The nose unit of a drone carries a compass and stands on four silicone grommets, each with a screw through it. This part goes inside the grommet, so that the screw can be tightened hard without crushing the silicone.

- Grommet: 4.5 mm bore, 8.5 mm long when free. It should end up squeezed by 0.5 to 1.5 mm.
- Screw: M3, clamping with up to 1.5 kN between a washer below and a flat aluminium face above.
- It must not disturb the compass.
- Dry air to 40 °C.
- Four in each craft: 2,000 a year.

The screw's force has to run through metal from washer to nose unit, and the length of that metal sets the squeeze. At 7.5 mm the grommet is pressed by 1 mm, the middle of the range, whatever the screw's torque.

The wall has to fit between screw and silicone: 4.5 mm outside and a 3.2 mm bore. That leaves 7.9 mm² of metal, so 1.5 kN gives 190 MPa. Steel would carry it but could disturb the compass. Aluminium 7075-T6 is non-magnetic and yields near 500 MPa, which leaves a good margin on so thin a ring.

It is a plain tube, turned from 5 mm bar in one chucking, so both ends come out square to the bore. Tumbling takes off the burrs that would cut the silicone.

The model, in OpenSCAD:

```openscad
// Damper sleeve.

$fn = 96;

CLEAR_M3 = 3.2;  // clearance hole of an M3 screw
PLATE_T = 2.5;
DAMPER_H = 3.5;
DAMPER_UNDER = 1.5;

// it takes the screw's force past the silicone
outside = 4.5;
bore = CLEAR_M3;
length = DAMPER_UNDER + PLATE_T + DAMPER_H;

eps = 0.01;

difference() {
    cylinder(d = outside, h = length);
    translate([0, 0, -eps])
        cylinder(d = bore, h = length + 2 * eps);
}
```
